At the lower rear right corner of a sheet-steel cabinet, a compressed-air elbow must sit inside the outline yet be reached from the right and from behind. From the cabinet's middle at floor level, the elbow's upright axis is 796 mm to the rear and 1290 mm to the right; its M14 thread goes up through the floor of a recess whose underside is at 274.5 mm height, and its body hangs to 228 mm. The right skin leans in from 1331 mm out at 272 mm height to 1294 mm at 143.5, and is cut away from 773 mm rearward between heights 207 and 267; the rear skin, its inner face at 848.5 mm, is cut away at the same heights outward of 1255 mm. Sixty are needed a year.

The cut-outs would show the cabinet's inside, so the elbow needs a pocket with a back, a floor, a top and one side. The other two sides stay open, because that is where the hand and the air tube come in. I fold it from 1.5 mm DC01, which welds to the skin and takes the same paint.

The back stands 35 mm behind the elbow's axis and the side 23 mm from it, so fingers can press the release ring. The floor at 207 mm is 21 mm below the elbow. The top lies against the recess above, and a 14.3 mm hole lets the elbow's thread clamp both sheets. The side's free edge is cut to the lean of the skin, so it meets it without a wedge-shaped gap.

The model, in FreeCAD:

```python
"""Inlet box."""

import FreeCAD as App
import Part
from FreeCAD import Vector

T = 1.5
SIDE = 1331
BODY = 850
SKIRT_Y = 1294
Z_BASE = 145
Z_SKIRT = Z_BASE - T
Z_SILL = 272
AIR_Z = (276, 630)
NOTCH_X, NOTCH_Z, NOTCH_Y = 773, (207, 267), -1255
INLET = (796, -1290)


def box(x0, x1, y0, y1, z0, z1):
    return Part.makeBox(x1 - x0, y1 - y0, z1 - z0, Vector(x0, y0, z0))


def bend(a, b, axis):
    """Quarter bend with inner radius T, from the back wall's edge a-b toward -y."""
    out = Vector(0, T, 0)
    face = Part.Face(Part.makePolygon([a, b, b + out, a + out, a]))
    return face.revolve(a - out, axis, 90)


def skirt_y(z):
    """The right skirt's outer face at this height."""
    return -SIDE + (SIDE - SKIRT_Y) * (Z_SILL - z) / (Z_SILL - Z_SKIRT)


x0, x1, z0, z1 = NOTCH_X, BODY - T, NOTCH_Z[0], AIR_Z[0] - 2 * T
low = skirt_y(z0) + 1.6

# the flat walls start where the bends end
xb, yb, zb0, zb1 = x0 + T, NOTCH_Y - T, z0 + T, z1 - T
back = box(xb, x1, NOTCH_Y, NOTCH_Y + T, zb0, zb1)
bottom = box(x0 + 0.2, x1, low + 0.5, yb, z0 - T, z0)
top = box(x0 + 0.2, x1, T - SIDE, yb, z1, z1 + T)
outline = [(yb, z0 + 0.2), (yb, z1 - 0.2), (T - SIDE, z1 - 0.2), (T - SIDE + 0.1, Z_SILL), (low, z0 + 0.2)]
points = [Vector(x0, y, z) for y, z in outline]
side = Part.Face(Part.makePolygon(points + points[:1])).extrude(Vector(-T, 0, 0))

bends = [
    bend(Vector(xb, NOTCH_Y, zb0), Vector(x1, NOTCH_Y, zb0), Vector(-1, 0, 0)),
    bend(Vector(xb, NOTCH_Y, zb1), Vector(x1, NOTCH_Y, zb1), Vector(1, 0, 0)),
    bend(Vector(xb, NOTCH_Y, zb0), Vector(xb, NOTCH_Y, zb1), Vector(0, 0, 1)),
]

sheet = back.multiFuse([bottom, top, side] + bends).removeSplitter()
inlet = Part.makeCylinder(14.3 / 2, 6, Vector(*INLET, Z_SILL))

result = sheet.cut(inlet)
Part.show(result)
```
